Job: join a toothed belt to the plate that it drives. The belt is gripped from its toothed side by a jaw, and your part is what the jaw presses it against.

Datum: the plate's face, with height zero at the belt's flat back. The belt runs along the plate, 15 mm wide, with its middle 17 mm off the face and its teeth down. The jaw is 70 mm long and has three M4 threads at 25 mm pitch, 4.5 mm off the plate. The plate offers two screw holes for M5, 16 mm apart and 8 mm up, with access from its other side only.

Space is small. A beam stands 29 mm off the plate, a rail on it begins 16.9 mm up and stays 12.5 mm off the plate, and guide blocks leave 72 mm along the belt. Peak pull is 758 N in either direction, thousands of times a day. One per robot, 400 robots a year.

A plain block is enough, and the room nearly dictates it: 70 mm long, 27 mm out from the plate and 16 mm high. That leaves 1 mm at each guide block, 2 mm to the beam and just under 1 mm to the rail. It is milled from 6061-T6 bar and anodised.

Its underside is flat over the jaw's whole length, so every gripped tooth is backed. Three 4.5 mm holes run down through it for the jaw's screws, whose heads stay reachable from above.

Two blind M5 threads, 15 mm deep, face the plate, since only the plate's other side is accessible. They sit 8 mm either side of the middle, between the jaw's screw holes, with 3 mm of metal left to the middle one. The pull acts 17 mm off the plate: 758 x 0.017 = 13 N m, which the 70 mm long foot spreads to about 215 N on the more loaded screw.

CAD program (build123d, mm):

```python
"""Kick belt carrier. Its origin lies on the kick plate's back, level with the back of the belt's upper strand."""

from collections import namedtuple
from build123d import *

UP, DOWN, OUT, IN, FAR, NEAR = (Vector(v) for v in ((0, 0, 1), (0, 0, -1), (1, 0, 0), (-1, 0, 0), (0, 1, 0), (0, -1, 0)))
PITCH = {3: 0.5, 4: 0.7, 5: 0.8, 6: 1, 8: 1.25, 10: 1.5, 12: 1.75}  # metric coarse threads
CLEAR = {3: 3.4, 4: 4.5, 5: 5.5, 6: 6.6, 8: 9, 10: 11, 12: 13.5}  # ISO 273 medium
Guide = namedtuple("Guide", "wide high waist screw hole head sink total gap block_wide block_long steel_long along across deep")
GUIDE_20 = Guide(20, 17.5, 14.6, 5, 6, 9.5, 8.5, 30, 4.6, 44, 77.5, 50.5, 36, 32, 6)
SEAT = 1
Belt = namedtuple("Belt", "pitch wide back land tooth root tip")  # back and land from the pitch line; a tooth's height and widths
BELT_5M = Belt(5, 15, 1.2, 0.6, 2, 2.8, 1.6)  # HTD, with steel cords; it is never bent backward
PULLEY_FLANGE = 1.5
PULLEY_PLAY = 2
END_IDLER_WIDE = BELT_5M.wide + PULLEY_PLAY + 2 * PULLEY_FLANGE
AXLE_COLLAR = 2
LOOP_OFF = AXLE_COLLAR + END_IDLER_WIDE / 2  # a belt's middle from the face that carries its idlers
KICK_X = 1569
Section = namedtuple("Section", "x y walls")  # an extruded box, its walls toward -x, +x, -y and +y
KICK_SECTION = Section(80, 130, (9, 5, 8, 8))  # its y stands upright
KICK_FACE = KICK_X - KICK_SECTION.x / 2
BACK_SEAT = KICK_FACE + SEAT - GUIDE_20.total
JAW_L = 70
JAW_BOLTS_X = (-25, 0, 25)
JAW_BOLT_Y = 12.5
KICK_CARRIER, KICK_CARRIER_BOLTS = (27, 16), (-8, 8)


def grid(xs, ys, zs):
    """Every point of the given coordinates; each is one number or several."""
    xs, ys, zs = (v if isinstance(v, (tuple, list)) else (v,) for v in (xs, ys, zs))
    return [Vector(x, y, z) for x in xs for y in ys for z in zs]


def pair(half, about=0):
    return about - half, about + half


def facing(point, way, across=None):
    """A place at the point, with its z along the way."""
    return Plane(origin=Vector(point), z_dir=way, x_dir=across or (FAR if abs(way.X) > 0.5 else OUT)).location


def slab(xs, ys, zs, mode=Mode.ADD):
    with Locations((sum(xs) / 2, sum(ys) / 2, sum(zs) / 2)):
        Box(abs(xs[1] - xs[0]), abs(ys[1] - ys[0]), abs(zs[1] - zs[0]), mode=mode)


def rounds(points, way, d, length, mode=Mode.ADD):
    with Locations(*[facing(p, way) for p in points]):
        Cylinder(d / 2, length, align=(Align.CENTER, Align.CENTER, Align.MIN), mode=mode)


def holes(points, way, d, depth):
    rounds(points, way, d, depth, Mode.SUBTRACT)


def blind_holes(points, way, d, depth, core, drilled):
    holes(points, way, d, depth)
    holes(points, way, core, drilled)
    with Locations(*[facing(p + way * drilled, way) for p in points]):
        Cone(core / 2, 0, 0.3 * core, align=(Align.CENTER, Align.CENTER, Align.MIN), mode=Mode.SUBTRACT)


def blind_taps(points, way, m, depth):
    """Threads, over a tap drill that goes three pitches further and ends in its point."""
    blind_holes(points, way, m, depth, round(m - PITCH[m] + 0.01, 1), depth + 3 * PITCH[m])


out, high = KICK_CARRIER
with BuildPart() as carrier:
    slab((0, out), pair(JAW_L / 2), (0, high))
    blind_taps(grid(0, KICK_CARRIER_BOLTS, high / 2), OUT, 5, 15)
    holes(grid(KICK_FACE - LOOP_OFF - JAW_BOLT_Y - BACK_SEAT, JAW_BOLTS_X, 0), UP, CLEAR[4], high)

result = carrier.part
```
